Please design the white ring that closes the side of a round bed robot, between floor plate and top shell. Heights are from the plate's underside, radii from the robot's axis.

The plate is 2 mm thick, radius 73.1, with three flats 19.6 wide at 72 mm: at the front and 60° to each side. At each flat a sensor's face, 15 wide and 1.1 thick, lies level with the underside and reaches radius 73.7; its box, 11.6 wide, reaches 72 up to height 3.2.

The shell's edge sits at height 7.3, from radius 72.5 to 74.5; the ring must centre it. The robot's outline is 75 at the bottom and leans in 4°. A front window, 116.6 wide and 6 high, straddles the shell's edge, with a flange 0.8 mm out all round behind the skin; its back is at radius 71 and must not be pushed in.

Six screws pull plate and shell together, until their posts meet at height 6.2. A thumb on top adds 50 N. We need 50,000 a year.

Plate and shell are pulled together anyway, so the ring needs no screws of its own: it is held between them. As drawn it is not surely clamped: it just fills the 5.3 mm between plate and shell, and all six pairs of posts meet at the same moment, so a ring moulded 0.1 mm low lies loose by as much. The shell's designer is therefore asked to make the four posts at the sides and rear 0.3 mm shorter, so that their screws close on the ring first. The two in front keep their length: there the window takes away the ring's upper 3 mm, and with shorter posts the screws would pull the shell down onto the window. A 1.2 mm ledge starts at radius 71.3 and rests 1.8 mm wide on the plate. A foot outside it hides the plate's edge with a 0.4 mm gap.

Steps 18.8 mm wide enter the three flats. They catch the flats' ends by less than 0.1 mm; it is the sensor faces, in their reliefs with 0.4 mm to each side, that stop the ring turning. The ledge is interrupted at the sensor boxes, and the foot is relieved 1.3 mm high for the sensor faces.

Six pairs of ribs rise 1.2 mm above the top edge and centre the shell with a little over 0.1 mm of play at each rib. None stands in front, where the window is, so the shell can slip about 0.35 mm to the rear, which shows as a step at the seam. A nest must therefore hold shell and ring flush while the screws are driven; with the shorter posts, the screws then clamp them so. Four stops stand close behind the window's flange; the window's cut trims them to about 1 mm above the ledge, and they catch the flange's lowest 0.7 mm. Shallow styling grooves cross the flank.

The wall is about 2 mm thick, so 50 N over the whole edge is negligible. PC-ABS is tough enough for knocks at the rim. The weak spot is the foot: about 1.5 mm thick, it thins to 0.8 mm outside the sensor faces, and to 0.5 mm where a groove crosses there. In a fall this lip, 1.3 mm high, is the first to chip. It is injection moulded and parted at the lower edge, where the ring is widest.

The model, in CadQuery:

```python
"""Rim ring. Heights are from the floor, 17 below the underside of the plate (here the chassis); the front is -y."""

import math
import cadquery as cq

BODY_R = 75
BELLY = 17  # underside of chassis and rim ring above the floor
WALL = 2
THIN = 1.2  # inner walls and ribs
DECK = BELLY + WALL  # inner face of the chassis
SEAM = 24.3  # between rim ring and top shell
FLANK_LEAN = 4
DRAFT = 0.6
GAP = 0.1  # round the pieces that are set into the housing
PLATE_R, RIM_GAP = 73.1, 0.4
LEDGE_R = 71.3  # the rim ring's ledge rests on the chassis
RING_R = 72.4  # inside of the rim ring
RING_TABS = [-135, -105, -75, 75, 105, 135]  # degrees from the front; they centre the shell
LINE_W, LINE_DEPTH = 0.5, 0.3
LINES = [(3.1, 70, 3.7), (9.2, 65, 11.4), (15.3, 61, 18.8), (21.4, 58, 25.5), (27.4, 54, 32.2)]  # y, x where it flares, y at the rim
OUTER_LINE_END = 40
BAND_L, BAND_H = 116.6, 6  # front window, seen from ahead
BAND_STOPS = [-40, -12, 12, 40]
GRILLE_TIP = (54.4, 34.1)
EDGE_ANGLES = (0, -60, 60)
EDGE_W, EDGE_OUT, EDGE_T = 15, 73.7, 1.1
EDGE_FLAT_W, EDGE_FLAT_R = 19.6, 72
EYE_BOX = (11.6, 8.4)


def flank_r(z, inset=0):
    """Radius of the leaning flank at this height and depth under the skin."""
    lean = math.radians(FLANK_LEAN)
    return BODY_R - (z - BELLY) * math.tan(lean) - inset / math.cos(lean)


def turned(points):
    """Revolves a profile of straight lines."""
    return cq.Workplane("XZ").polyline(points).close().revolve(360, (0, 0, 0), (0, 1, 0))


def flank(inset):
    """The body within its flank at this depth under its skin, from below the belly to above the seam."""
    foot, top = BELLY - 2, SEAM + 2
    return turned([(0, foot), (flank_r(foot, inset), foot), (flank_r(top, inset), top), (0, top)])


def round_nose(angle, x, r):
    """A place at radius r, turned from straight ahead by this angle."""
    return cq.Location((0, 0, 0), (0, 0, 1), angle) * cq.Location((x, -r, 0))


def pads(places, width, length, z0, z1, taper=0):
    """Rectangular blocks from z0 to z1; they narrow on their way by the taper."""
    return (
        cq.Workplane("XY", origin=(0, 0, z0))
        .pushPoints(places)
        .rect(width, length)
        .extrude(z1 - z0, taper=taper)
    )


def style_lines(z0, z1):
    """The styling grooves that run from the top shell down both flanks."""
    rim = BODY_R + 0.5
    runs = [((flare - 5, y), (flare, y), end) for y, flare, end in LINES]
    x, y = GRILLE_TIP[0] - 2, GRILLE_TIP[1] + 0.1
    runs.append(((x - 4, y - 1), (x, y), OUTER_LINE_END))
    grooves = cq.Workplane("XY")
    for start, flare, end in runs:
        grooves = grooves.union(
            cq.Workplane("XY", origin=(0, 0, z0))
            .moveTo(*start)
            .lineTo(*flare)
            .tangentArcPoint((math.sqrt(rim ** 2 - end ** 2), end), relative=False)
            .offset2D(LINE_W / 2)
            .extrude(z1 - z0)
        )
    return grooves.mirror("XZ", union=True).mirror("YZ", union=True)


def band(grow=0):
    """The front window's outline, drawn out forward with its draft."""
    grow += 30 * math.tan(math.radians(DRAFT))
    front = cq.Sketch().rect(BAND_L + 2 * grow, BAND_H + 2 * grow).vertices().fillet(2.5 + grow)
    return cq.Workplane("XZ", origin=(0, -30, SEAM)).placeSketch(front).extrude(50, taper=DRAFT)


ledge_top, step_r = DECK + THIN, PLATE_R + RIM_GAP
ring = turned([
    (step_r, BELLY), (BODY_R, BELLY), (flank_r(SEAM), SEAM), (RING_R + 0.1, SEAM),
    (RING_R, ledge_top), (LEDGE_R, ledge_top), (LEDGE_R, DECK), (step_r, DECK),
])

# it steps in beside each edge sensor, which clocks it on the chassis
steps = pads([round_nose(a, 0, EDGE_FLAT_R + RIM_GAP + 1) for a in EDGE_ANGLES], EDGE_FLAT_W - 2 * RIM_GAP, 2, BELLY, DECK)
ring = ring.union(steps.intersect(flank(1)))

# the ledge gives way to the sensors
eyes = pads([round_nose(a, 0, LEDGE_R) for a in EDGE_ANGLES], EYE_BOX[0] + 4, 6, BELLY, ledge_top)
ring = ring.cut(eyes.intersect(cq.Workplane("XY").circle(RING_R).extrude(SEAM)))

# pockets for the outer ends of the edge sensors' holders
holders = pads([round_nose(a, 0, EDGE_OUT) for a in EDGE_ANGLES], EDGE_W + 2 * RIM_GAP, 10, BELLY, BELLY + EDGE_T + 2 * GAP)
ring = ring.cut(holders.intersect(cq.Workplane("XY").circle(EDGE_OUT + RIM_GAP).extrude(SEAM)))

# tabs, each a pair of ribs
tabs = turned([
    (LEDGE_R - 0.3, DECK), (RING_R + 0.5, DECK), (RING_R + 0.5, SEAM),
    (RING_R - 0.05, SEAM), (RING_R - 0.15, SEAM + 1.2), (LEDGE_R - 0.15, SEAM + 1.2),
])
ribs = pads([round_nose(a, x, LEDGE_R) for a in RING_TABS for x in (-3, 3)], THIN + 0.1, 6, DECK, SEAM + 2, DRAFT)
ring = ring.union(tabs.intersect(ribs))

# stops behind the window
ring = ring.union(pads([round_nose(a, 0, LEDGE_R - 0.4) for a in BAND_STOPS], 4, 2, DECK, ledge_top))
ring = ring.union(pads([round_nose(a, 0, LEDGE_R - 0.9) for a in BAND_STOPS], 4, 1, ledge_top, ledge_top + 2))

ring = ring.cut(band(GAP / 2))
ring = ring.cut(style_lines(BELLY - 1, SEAM + 1).cut(flank(LINE_DEPTH)))

result = ring
```
